Hot gas rises out of a heater's glass tube into a perforated steel drum, which should glow. At present the gas could escape through the drum's open lower end. Close it.

Datum: the drum's axis and its lower edge. The drum's bore is 198.8 mm. Its holes, 104 cm² in all, begin 12.2 mm above the edge and must stay open. The glass tube is 120 mm across, comes up through the middle and ends 16 mm above the edge. It can shift 4.5 mm sideways and must never touch this part. Three springs, each 16 mm wide, press on the glass to centre it. They come up through the middle too and end 5 mm above the edge, where they reach out to a radius of 64 mm with the glass centred.

Three brackets are joined to the underside between radii of 74 and 95 mm and carry the drum and its reflector, 1.4 kg together. Temperatures reach about 450 °C, with rain when it is off. We build 20,000 heaters a year, with one of these in each.

The part is a shallow pan with a hole, drawn from 0.6 mm stainless steel 304, which stands the heat and draws well. It is trimmed, pierced and blackened.

It goes into the drum with its skirt up. The outside is 198.8 mm, the drum's bore, so the skirt can be spot-welded to the drum's wall. The skirt is 12 mm high and ends just below the first holes.

The centre hole is 133 mm. That leaves 6.5 mm round the glass, and still 2 mm when the tube has shifted by 4.5 mm. The gap's area is 26 cm² against 104 cm² of holes in the drum, so most of the gas leaves through the drum. The open end would have left 197 cm². The hole's radius of 66.5 mm also lets the pan pass over the springs' tips with about 2 mm to spare while the glass is centred. If the tube shifts its full 4.5 mm toward a spring, that spring can touch the hole's edge, but the glass can't.

The corner has a 3 mm inside radius, five thicknesses, for drawing. Inside it the floor stays flat out to a radius of 95.8 mm, which gives the brackets their full seat.

The part in FreeCAD (millimetres):

```python
"""Emitter pan. Shuts the drum's lower end round the glass, so that the flue gas leaves by the perforations; it is fitted skirt up."""

import FreeCAD as App
import Part
from FreeCAD import Vector

EMITTER_D = 200
EMITTER_T = 0.6
PAN_T, PAN_H, PAN_R, PAN_HOLE = 0.6, 12, 3, 133  # the emitter's floor


def dome(d, height, r):
    """A cylinder that hangs from z = 0, its upper edge rounded."""
    body = Part.makeCylinder(d / 2, height, Vector(0, 0, -height))
    upper = [e for e in body.Edges if e.BoundBox.ZMin > -height / 2]
    return body.makeFillet(r, upper)


d = EMITTER_D - 2 * EMITTER_T
pan = dome(d, PAN_H, PAN_R + PAN_T)
pan = pan.cut(dome(d - 2 * PAN_T, PAN_H, PAN_R).translated(Vector(0, 0, -PAN_T)))
pan = pan.cut(Part.makeCylinder(PAN_HOLE / 2, PAN_H, Vector(0, 0, -PAN_H)))

result = pan
Part.show(result)
```
